The beam holds a microscope head's side-tilt drive and joins it to an end arm. Datum: the tilt axis at the gear's output face; x toward the arm, z up, t backward.

- Gear unit: pilot Ø52, flange Ø66 seated at t = 34, six M3 screws on Ø59. The head turns in front of t = 0; only its light guide's elbow, 62 to 100 mm below the axis, reaches t = 1.6.
- Servo: Ø32, from t = 18 to 38, 70 mm from the axis, 21° below +x. Belt between t = 38 and 51; a flat cover closes the back at t = 51. The servo's plate lies on t = 38 with three M3 screws: two 19 mm short of the servo's axis, 15 mm to either side, and one 22 mm beyond it. The cover has four M3 screws: three on Ø76 round the tilt axis, at 95°, 215° and 335° from +x toward +z, and one at x = 128, z = −34.5.
- Stop pin on the head: Ø6, radius 36, reaching t = 6.5, ±55°. A Ø4 × 25 sensor must see it in mid-travel, straight below the axis.
- End arm: face at x = 155, z from −62 to −7; four M5 screws at t = 12 and 40, z = −50 and −20.
- The servo's plug, under Ø14, enters from below.
- A clamp for the leads hangs under the beam on one M3 screw, at x = 146, t = 26.
- Load: 14.4 kg, about 66 mm in front of t = 0.
- 100 a year.

Gear seat, belt room and stop must agree with one another, so I mill the beam from one plate of aluminium 6061. 

It runs from t = 2 to t = 51: 2 mm clear of the turning head, though only 0.4 mm clear of its light guide's elbow, and up to the cover. Round the gear the outline has a radius of 42 mm. That leaves 2.8 mm outside the stop groove, which is 6.4 mm wide and 5 deep. The sensor's hole opens in the groove's floor, so the pin that stops the head also gives its reference.

The belt's room is 41 mm wide, with a deeper Ø35 pocket for the servo. A small post left inside the belt takes a screw of the rear cover. At the arm the beam is a solid block, 55 × 49 mm. There 141 N × 155 mm = 22 N m puts about 370 N on each upper M5 screw, and the twist, 141 N × 92 mm, about 160 N of shear on each. A Ø14 hole in the underside passes the plug.

CAD program (CadQuery, mm):

```python
"""Carrier beam. The tilt axis lies at x = 0, z = 1301, and the gear's output face at y = -66; the brief's t runs from there toward -y."""

import math
import cadquery as cq


def polar(r, angle, centre=(0, 0)):
    return centre[0] + r * math.cos(math.radians(angle)), centre[1] + r * math.sin(math.radians(angle))


def circle(r, count, start=0):
    return [polar(r, start + k * 360 / count) for k in range(count)]


def corners(x, y, centre=(0, 0)):
    return [(centre[0] + i * x, centre[1] + k * y) for i in (1, -1) for k in (1, -1)]


PITCH = {2: 0.4, 2.5: 0.45, 3: 0.5, 4: 0.7, 5: 0.8, 6: 1, 8: 1.25, 10: 1.5, 20: 2.5, 24: 3}
LEAD_IN = 0.5
GROMMET_D = 14
AXIS_6_Z = 1301
ROLL_LIMIT = 55
CARRIER_X, CARRIER_Z, CARRIER_FACE, CARRIER_R = 155, (1239, 1294), -66, 42
CARRIER_SCREWS, CARRIER_MOTOR_ANGLE, CARRIER_CLAMP = corners(14, 15, (-92, 1266)), -21, (146, -92)
DISC_SCREWS, CARRIER_COVER_SCREW = circle(38, 3, 95), (128, sum(CARRIER_Z) / 2)
BELT_SPAN = 70
GEAR_PILOT = 52
GEAR_FLANGE = 66
GEAR_SEAT = 34
GEAR_BACK = 38
GEAR_SCREWS = circle(29.5, 6, 30)
DRIVE_Z = (2, 51)
SERVO = (32, 20)
MOTOR_PLATE_SCREWS = [(-19, 15), (-19, -15), (22, 0)]
TILT_PIN, TILT_PIN_R, TILT_GROOVE, SENSOR = 6, 36, 5, (4, 25)
SENSOR_ANGLE = -90 - CARRIER_MOTOR_ANGLE
SENSOR_AT = polar(TILT_PIN_R, SENSOR_ANGLE)
CARRIER_BACK = CARRIER_FACE - DRIVE_Z[1]


def drill(plane, points, d, depth):
    """Cutter for holes that start on a face; the plane's normal points out of the metal."""
    return cq.Workplane(plane).pushPoints(points).circle(d / 2).extrude(-depth)


def tap(plane, points, d, depth):
    """Tapped holes; a blind one has three pitches of core hole beyond its thread."""
    core = drill(plane, points, round(d - PITCH[d], 1), depth + 3 * PITCH[d])
    return drill(plane, points, d, depth).union(core)


def pin_groove(plane, r, pin, start, end, depth, play=0.4):
    """The groove in which a stop pin runs from one angle to the other."""
    short = math.degrees(play / 2 / r)
    start, end, middle = start + short, end - short, (start + end) / 2
    half = (pin + play) / 2
    return (
        cq.Workplane(plane)
        .moveTo(*polar(r + half, start))
        .threePointArc(polar(r + half, middle), polar(r + half, end))
        .threePointArc(polar(half, end + 90, polar(r, end)), polar(r - half, end))
        .threePointArc(polar(r - half, middle), polar(r - half, start))
        .threePointArc(polar(half, start - 90, polar(r, start)), polar(r + half, start))
        .close()
        .extrude(depth)
    )


def drive(z):
    """Plane across the roll drive at height z, with its x axis toward the motor."""
    x, height = polar(1, CARRIER_MOTOR_ANGLE)
    return cq.Plane(origin=(0, CARRIER_FACE - z, AXIS_6_Z), xDir=(x, 0, height), normal=(0, -1, 0))


def underside(x, y):
    return cq.Plane(origin=(x, y, CARRIER_Z[0]), xDir=(1, 0, 0), normal=(0, 0, -1))


BACK = cq.Plane(origin=(0, CARRIER_BACK, 0), xDir=(1, 0, 0), normal=(0, -1, 0))
END = cq.Plane(origin=(CARRIER_X, 0, 0), xDir=(0, 1, 0), normal=(1, 0, 0))

# Beam and the round around the axis
front = CARRIER_FACE - DRIVE_Z[0]
thickness = DRIVE_Z[1] - DRIVE_Z[0]
middle_y = (front + CARRIER_BACK) / 2
shoulder = polar(CARRIER_R, 35, (0, AXIS_6_Z))

beam = (
    cq.Workplane("XZ", origin=(0, front, 0))
    .polyline([
        polar(CARRIER_R, 245, (0, AXIS_6_Z)),
        (48, CARRIER_Z[0]),
        (CARRIER_X, CARRIER_Z[0]),
        (CARRIER_X, CARRIER_Z[1]),
        (84, CARRIER_Z[1]),
        shoulder,
    ])
    .close()
    .extrude(thickness)
)
beam = beam.edges("|Y").edges(cq.selectors.NearestToPointSelector((48, middle_y, CARRIER_Z[0]))).fillet(30)
beam = beam.edges("|Y").edges(cq.selectors.NearestToPointSelector((84, middle_y, CARRIER_Z[1]))).fillet(40)
beam = beam.union(
    cq.Workplane("XZ", origin=(0, front, 0)).center(0, AXIS_6_Z).circle(CARRIER_R).extrude(thickness)
)
beam = beam.edges("|Y").edges(cq.selectors.NearestToPointSelector((shoulder[0], middle_y, shoulder[1]))).fillet(12)

# Seat of the gear, the belt's room, the motor's pocket, and the stop pin's groove with the sensor's hole
room_depth = DRIVE_Z[1] - GEAR_BACK
gear_room = cq.Workplane(drive(GEAR_BACK)).circle(GEAR_FLANGE / 2 + 0.5).extrude(room_depth)
belt_room = (
    cq.Workplane(drive(GEAR_BACK))
    .center((BELT_SPAN + 28) / 2, 0)
    .rect(BELT_SPAN + 28, 41)
    .extrude(room_depth)
    .edges("|Y")
    .fillet(6)
)
sensor_room = (
    cq.Workplane(drive(GEAR_BACK))
    .pushPoints([polar((TILT_PIN_R - 0.5) / 2, SENSOR_ANGLE)])
    .slot2D(TILT_PIN_R - 0.5 + 7, 7, SENSOR_ANGLE)
    .extrude(room_depth)
)
beam = beam.cut(gear_room.union(belt_room).union(sensor_room))

lead_in = cq.Solid.makeCone(
    GEAR_PILOT / 2 + LEAD_IN,
    GEAR_PILOT / 2,
    LEAD_IN,
    cq.Vector(0, CARRIER_FACE - GEAR_SEAT, AXIS_6_Z),
    cq.Vector(0, 1, 0),
)
motor_screws = [(BELT_SPAN + x, y) for x, y in MOTOR_PLATE_SCREWS]
floor = DRIVE_Z[0] + TILT_GROOVE
beam = (
    beam.cut(drill(drive(GEAR_BACK), [(0, 0)], GEAR_FLANGE + 1, GEAR_BACK - GEAR_SEAT))
    .cut(drill(drive(GEAR_SEAT), [(0, 0)], GEAR_PILOT, GEAR_SEAT - DRIVE_Z[0]))
    .cut(cq.Workplane(obj=lead_in))
    .cut(tap(drive(GEAR_SEAT), GEAR_SCREWS, 3, 9))
    .cut(drill(drive(GEAR_BACK), [(BELT_SPAN, 0)], SERVO[0] + 3, SERVO[1] + 1))
    .cut(tap(drive(GEAR_BACK), motor_screws, 3, 8))
    .cut(pin_groove(drive(DRIVE_Z[0]), TILT_PIN_R, TILT_PIN, SENSOR_ANGLE - ROLL_LIMIT, SENSOR_ANGLE + ROLL_LIMIT, TILT_GROOVE))
    .cut(drill(drive(GEAR_BACK), [SENSOR_AT], SENSOR[0] + 0.1, GEAR_BACK - floor))
)

disc_screws = [(x, AXIS_6_Z + z) for x, z in DISC_SCREWS]
post = cq.Workplane(BACK).pushPoints([disc_screws[2]]).circle(3.5).extrude(-room_depth)  # a post inside the belt
beam = (
    beam.union(post)
    .cut(tap(BACK, disc_screws, 3, 9))
    .cut(tap(END, CARRIER_SCREWS, 5, 14))
    .cut(tap(BACK, [CARRIER_COVER_SCREW], 3, 8))
    .cut(drill(underside(66, CARRIER_FACE - 26), [(0, 0)], GROMMET_D, 28))
    .cut(tap(underside(*CARRIER_CLAMP), [(0, 0)], 3, 8))
)

result = beam
```
